- Carries the lower pivot of a chamber door that swings open 125°.
- Datum: the upright pivot axis, and the door's lower hinge face as height 0.
- From the door a 5 mm pin reaches down 21 mm, through a 1 mm washer. It runs in a polymer bush, 7 mm outside and 15 mm long.
- The chamber's front wall is 16 mm behind the axis, 15 mm thick, and may be drilled. It ends 22.5 mm left of the axis. The chamber's side wall stands behind it from 8.5 mm left of the axis, so screws from behind fit only between the two. Screws must not show from outside.
- A cover sheet hides the wall; its rear face is 9.5 mm behind the axis. Its opening starts 12.5 mm left of the axis.
- The door's edge passes 9.5 mm from the axis. A fillet of 4.5 mm radius joins it to the hinge face.
- A rubber stop pad, 7 wide, 15 deep and 32 mm high, needs support on the left of the axis and behind.
- Room below: 76 mm, to the lower edge of the cover sheet's opening.
- Worst load at the pin: 270 N sideways or forward, 140 N down.
- 60 a year, indoors.

To stand between the door's edge and the stop pad, the lug is only 10 mm wide, centred on the axis. Round a 7 mm bush seat that leaves walls of 1.5 mm, so I choose mild steel, milled and blackened.

The lug reaches forward from a foot 5 mm thick, which slips behind the cover sheet. Screws come through the chamber wall from behind into two M4 threads in the foot, out of sight. The stop pad lies in the corner between lug and foot, so the open door pushes against the wall.

A forward pull of 270 N acts 15.5 mm from the screw line and bends the foot there with 4.2 N m. The bush sits about level with the upper screw, so I count only the upper 28 mm of the foot, less that screw's hole: 24 × 5²/6 = 100 mm³, and 42 MPa.

The bush seat is 22 mm deep, 2 mm deeper than the pin reaches.

Both front corners of the lug are rounded 1.5 mm. With the door fully open, the fillet beside its hinge face would pass a sharp left corner by only 0.05 mm, so a slightly thin washer would let them rub. The round leaves 0.6 mm.

The model, in CadQuery:

```python
"""Lower hinge block.

x runs right, y back, z up. The pivot axis stands at x = 64.5, y = 12; the door's lower hinge face is at z = 616.
"""

import math
import cadquery as cq


def span(size, middle=0):
    return middle - size / 2, middle + size / 2


def grown(ends, by):
    return ends[0] - by, ends[1] + by


def mid(ends):
    return (ends[0] + ends[1]) / 2


def length_of(ends):
    return ends[1] - ends[0]


PITCH = 0.7
WALL = 15
ROOM_Y = (43, 417)
OUTER_Y = grown(ROOM_Y, WALL)
FRONT_WALL_X = (42, 392)
DOOR_Y = (6, 26)
DOOR_Z = (543, 805)
DOOR_MID = mid(DOOR_Z)
PIVOT, HINGE_ROUND = (64.5, 12), 1.5
HINGE_BUSH = (7, 15)
TONGUE_Z = span(116, DOOR_MID)
HINGE_X = span(10, PIVOT[0])
HINGE_Z = (DOOR_Z[0], TONGUE_Z[0] - 1)  # a thrust washer from the door
HINGE_FOOT = 5
BOLT_D, BOLT_LENGTH = 4, 20
HINGE_BOLTS = [(49, span(pitch, DOOR_MID)[0]) for pitch in (138, 210)]

back, foot = OUTER_Y[0], OUTER_Y[0] - HINGE_FOOT

part = (
    cq.Workplane("XY", origin=(0, 0, HINGE_Z[0]))
    .polyline([
        (FRONT_WALL_X[0], back), (FRONT_WALL_X[0], foot), (HINGE_X[0], foot),
        (HINGE_X[0], DOOR_Y[0]), (HINGE_X[1], DOOR_Y[0]), (HINGE_X[1], back),
    ])
    .close()
    .extrude(length_of(HINGE_Z))
    .edges("|Z").edges("<Y")  # both front corners, to clear the door's fillet
    .fillet(HINGE_ROUND)
)

# Seats with a lead-in.
lead = 0.3
part = (
    part.copyWorkplane(cq.Workplane("XY", origin=(0, 0, HINGE_Z[1])))
    .pushPoints([PIVOT])
    .cskHole(HINGE_BUSH[0], HINGE_BUSH[0] + 2 * lead, 90, depth=22)
)

# The two M4 holes go right through the foot; the screws end flush with its front.
part = (
    part.copyWorkplane(cq.Workplane("XZ", origin=(0, back, 0)))
    .pushPoints(HINGE_BOLTS)
    .circle(BOLT_D / 2)
    .cutBlind(math.ceil(BOLT_LENGTH - WALL + 3 * PITCH))
)

result = part
```
